Six times a year we need the cross member of an inspection gantry. Measure x from its middle, y to the rear of its centre plane and z from mid-height. It rests on seats, 380 × 250, at x ±1,835. A 6.8 kN load rolls along its front within x ±1,085, with 2.9 kN m of forward twist, on two welded strips 40 wide at z ±118; a rack strip lies at z 66. Two M20 lifting studs at x ±1,970, z 90 reach 8 mm into the front face. On top stand a chain tray (M6 at x 685, 1,045, 1,405, 1,765, y 25), a chain end (M8 at x 473, y −25 and 75), cable cleats (M5 at x −1,425, −865, −305, 255, y −81 and 109) and switches (M6 at x −1,047, −963, 1,183, 1,267, y −97). Sag and twist should each move a point 1,420 below by under 0.5 mm.

Twist matters as much as sag here, so the section must be closed. I take S235 hollow section, 300 high, 250 deep and 8 thick, sawn to 4,030 mm; with a 10 mm cap on each end it finishes flush with the outer edges of its seats.

With 6.8 kN in the middle of the 3,670 span it sags 0.3 mm. The 2.9 kN m turns it 0.0002 rad, which is 0.3 mm at 1,420 below.

The corner radius matters: the two strips reach 138 mm from mid-height. A hot-finished section with 12 mm corners is flat exactly that far, so the strips bear over their whole width.

Tray, cleats and switches screw into threads in the 8 mm top wall. The lifting studs get 22 mm clearance holes, so the welded pads outside carry them. A 10 mm hole low in the rear wall vents the closed tube.

The part in CadQuery (millimetres):

```python
"""Beam."""

import cadquery as cq


def grid(xs, ys):
    return [(x, y) for x in xs for y in ys]


def pm(*sizes):
    """Each size to either side."""
    return [side * size for size in sizes for side in (-1, 1)]


def row(count, pitch, middle=0):
    return [middle + (k - (count - 1) / 2) * pitch for k in range(count)]


def moved(points, x=0, y=0):
    return [(u + x, v + y) for u, v in points]


CLEAR = {3: 3.4, 4: 4.5, 5: 5.5, 6: 6.6, 8: 9, 10: 11, 12: 13.5, 16: 17.5, 20: 22}  # ISO 273 clearance holes
PORTAL_X = 185
FRAME_WALL = 8
BEAM_L = 4030
BEAM_H = 300
BEAM_D = 250
BEAM_R = 12
HOIST_X = 1970
HOIST_Z = 90
CLEAT_SCREWS = grid([0], pm(95))
CLEAT_X = row(4, 560, -400)
CLEAT_Y = 14
GUIDE_30 = dict(rail_w=28, rail_h=26, pitch=80, m=8, bore=14, bore_h=12, w=60, l=100, h=45, holes=40, thread=10)
RAIL_END = 20
TRAVEL_HOLES = 36
TRAVEL_RAIL_L = (TRAVEL_HOLES - 1) * GUIDE_30["pitch"] + 2 * RAIL_END
STRIKER_FACE = 335
CARRIAGE_REACH = TRAVEL_RAIL_L / 2 - STRIKER_FACE
TRAVEL_RANGE = [PORTAL_X - CARRIAGE_REACH, PORTAL_X + CARRIAGE_REACH]
SWITCH_Y = -75
FLAG_X = 110
SWITCH_RIM = 20
FLAG_L, TRAVEL_OVER = 100, 40  # the travel switches trip so far before the buffers
SWITCH_X = [end + FLAG_X + past for end, past in zip(TRAVEL_RANGE, pm(FLAG_L / 2 + SWITCH_RIM - TRAVEL_OVER))]
SWITCH_FEET = grid(pm(42), [-22])
CHAIN_PITCH = 76
CHAIN_SCREWS = pm(50)
TRAVEL_CHAIN_Y = 25
TRAVEL_LOOP_X = 1190
TRAVEL_LINKS = (8, 5, 10)
TRAVEL_CHAIN_X = TRAVEL_LOOP_X - (TRAVEL_LINKS[0] - 1) * CHAIN_PITCH
TRAY_X = 1310
TRAY_SCREWS = grid(row(4, 360, 100), [0])


def hollow_section(w, h, wall, r, length):
    """Rectangular hollow section along x, to both sides of the YZ plane."""
    bore = cq.Workplane("XY").box(length, w - 2 * wall, h - 2 * wall).edges("|X").fillet(r - wall)
    return cq.Workplane("XY").box(length, w, h).edges("|X").fillet(r).cut(bore)


top = cq.Workplane("XY", origin=(0, 0, BEAM_H / 2))
front = cq.Workplane("XZ", origin=(0, -BEAM_D / 2, 0))
back = cq.Workplane("ZX", origin=(0, BEAM_D / 2, 0))

result = (
    hollow_section(BEAM_D, BEAM_H, FRAME_WALL, BEAM_R, BEAM_L)
    .copyWorkplane(top)
    .pushPoints(moved(TRAY_SCREWS, TRAY_X - PORTAL_X, TRAVEL_CHAIN_Y))
    .hole(6, FRAME_WALL)
    .copyWorkplane(top)
    .pushPoints(moved(grid([0], CHAIN_SCREWS), TRAVEL_CHAIN_X - PORTAL_X, TRAVEL_CHAIN_Y))
    .hole(8, FRAME_WALL)
    .copyWorkplane(top)
    .pushPoints([p for x in CLEAT_X for p in moved(CLEAT_SCREWS, x - PORTAL_X, CLEAT_Y)])
    .hole(5, FRAME_WALL)
    .copyWorkplane(top)
    .pushPoints([p for x in SWITCH_X for p in moved(SWITCH_FEET, x - PORTAL_X, SWITCH_Y)])
    .hole(6, FRAME_WALL)
    .copyWorkplane(front)
    .pushPoints(grid(pm(HOIST_X), [HOIST_Z]))
    .hole(CLEAR[20], FRAME_WALL)
    .copyWorkplane(back)
    .pushPoints([(-100, 0)])
    .hole(10, FRAME_WALL)  # vent
)
```
